Behind the unit's smoked acrylic face, something must hide the inside and let light out only as signs. It also joins the face to the case's ledge. The face is 132 x 106 mm with corners of 25; 0.25 mm is left for you.

Lamp positions from the centre of the face, in mm:

- Timer: four seven-bar digits at x = +/-8.7 and +/-19.7, y = 21.4, on a 7.8 x 13.6 grid; a colon between.
- Level: eight lamps on the lower part of a circle of 52 radius about (0, 46), 8.4 degrees apart.
- Gauge: three, from (16, 36), 3.7 apart.
- Modes: x = -14.3, 0, 7.2, 19.5 at y = 8. Run (35, 25.3), pause (35, 16.8).
- Touch keys: five at y = -26, 20 apart: mode, plus, power, minus, start/pause. Light wells are 14.8 across, the middle one 16.8.

Finger touch must work through it. 20,000 a year.

Touch sensing rules out metal foil, so this is black PET film, 0.25 mm thick and self-adhesive on both sides, with the face's own outline.

The timer's bars are 5.7 x 1.6 mm with corners of 0.7, too fine for bent steel rule, so the film is cut by laser. It stays on its liner until it is laminated, which keeps the thin strips between windows in place.

Each key has a lit ring 1.25 mm wide: 14.4 mm across, and 16.4 for power, so that it is found first. Both sizes stay inside the light wells. Two bridges of 0.8 mm cross each ring and hold its middle, which carries the key's sign. The mode lamps are rings of 6.2 mm with a 2 mm gap, so their centres stay attached too.

The level bars are 5.6 x 2.4 mm and turn with their arc. Run is a triangle and pause two bars, and the last key repeats both.

CAD program (build123d, mm):

```python
"""Face film."""

import math
from build123d import *

CASE_W = 146
CASE_H = 120
CASE_R = 32
PANEL_INSET = 7
FILM_T = 0.25
STROKE, DIGIT_Y, DIGIT_X, DIGIT_W, DIGIT_H = 1.6, 21.4, (-19.7, -8.7, 8.7, 19.7), 7.8, 13.6
SEGMENT_L, COLON_STEP, COLON_L = 5.7, 3.2, 3
ARC_Y, ARC_R, DASHES, DASH_STEP, DASH_L, DASH_W = 46, 52, 8, 8.4, 5.6, 2.4
GAUGE_AT, GAUGE_STEP, GAUGE_BARS, GAUGE_W = (16, 36), 3.7, (6.5, 8, 8), 2.6
RUN_AT, PAUSE_AT, MARK = (35, 25.3), (35, 16.8), 5.4
MODE_Y, MODE_X, MODE_D, MODE_GAP = 8, (-14.3, 0, 7.2, 19.5), 6.2, 2  # the mode lamps are plain rings
SIGN_D, SIGN_GAP, SIGN_L, POWER_RISE, PAUSE_STEP, PAUSE_SHIFT, START_SHIFT = 9, 4.4, 8.4, 2.4, 2.6, 2.2, 3.2  # the lit sign in each key
KEY_Y, KEY_PITCH, KEY_DS, KEY_STROKE, BRIDGE = -26, 20, (14.4, 14.4, 16.4, 14.4, 14.4), 1.25, 0.8
KEYS = [((k - 2) * KEY_PITCH, KEY_Y) for k in range(5)]


def case_outline(inset=0):
    with BuildSketch() as outline:
        RectangleRounded(CASE_W - 2 * inset, CASE_H - 2 * inset, CASE_R - inset)
    return outline.sketch


SEGMENTS = [(0, DIGIT_H / 2, 0), *((x * DIGIT_W / 2, y * DIGIT_H / 4, 90) for x, y in ((1, 1), (1, -1))), (0, -DIGIT_H / 2, 0),
            *((-DIGIT_W / 2, y * DIGIT_H / 4, 90) for y in (-1, 1)), (0, 0, 0)]
DASH_TURNS = [(k - (DASHES - 1) / 2) * DASH_STEP for k in range(DASHES)]
LAMPS = {  # bars that a lamp lights: x, y, angle, length, width
    "timer": [(x + dx, DIGIT_Y + dy, turn, SEGMENT_L, STROKE) for x in DIGIT_X for dx, dy, turn in SEGMENTS],
    "colon": [(0, DIGIT_Y + side * COLON_STEP, 90, COLON_L, 2) for side in (1, -1)],
    "level": [(ARC_R * math.sin(math.radians(turn)), ARC_Y - ARC_R * math.cos(math.radians(turn)), turn, DASH_L, DASH_W) for turn in DASH_TURNS],
    "gauge": [(GAUGE_AT[0] + k * GAUGE_STEP, GAUGE_AT[1], 90, long, GAUGE_W) for k, long in enumerate(GAUGE_BARS)],
}


def lamp_bars(less=0):
    with BuildSketch() as bars:
        for x, y, turn, long, wide in sum(LAMPS.values(), []):
            with Locations((x, y)):
                RectangleRounded(long - 2 * less, wide - 2 * less, 0.7 - less, rotation=turn)
    return bars.sketch


def open_ring(d, gap, gaps=(90,)):
    with BuildSketch() as ring:
        Circle(d / 2)
        Circle(d / 2 - KEY_STROKE, mode=Mode.SUBTRACT)
        for turn in gaps:
            Rectangle(d, gap, rotation=turn, align=(Align.MIN, Align.CENTER), mode=Mode.SUBTRACT)
    return ring.sketch


def windows():
    """All that lights up on the face."""
    stroke = KEY_STROKE + 0.2
    with BuildSketch() as lit:
        add(lamp_bars())
        for key, d in zip(KEYS, KEY_DS):
            with Locations(key):
                add(open_ring(d, BRIDGE, (90, 270)))
        with Locations(*((x, MODE_Y) for x in MODE_X)):
            add(open_ring(MODE_D, MODE_GAP))
        with Locations(KEYS[0], KEYS[2]):  # mode, power
            add(open_ring(SIGN_D, SIGN_GAP))
        with Locations(KEYS[2]), Locations((0, POWER_RISE)):
            Rectangle(stroke, MARK)
        with Locations(KEYS[1], KEYS[3]):  # plus, minus
            Rectangle(SIGN_L, stroke)
        with Locations(KEYS[1]):
            Rectangle(stroke, SIGN_L)
        with Locations(PAUSE_AT, (KEYS[4][0] + PAUSE_SHIFT, KEY_Y)), GridLocations(PAUSE_STEP, 0, 2, 1):  # pause, start
            Rectangle(stroke, MARK)
        with Locations(RUN_AT, (KEYS[4][0] - START_SHIFT, KEY_Y)):
            RegularPolygon(MARK / 2 + 0.2, 3, align=None)
    return lit.sketch


with BuildPart() as film:
    with BuildSketch():
        add(case_outline(PANEL_INSET))
        add(windows(), mode=Mode.SUBTRACT)
    extrude(amount=FILM_T)

result = film.part
```
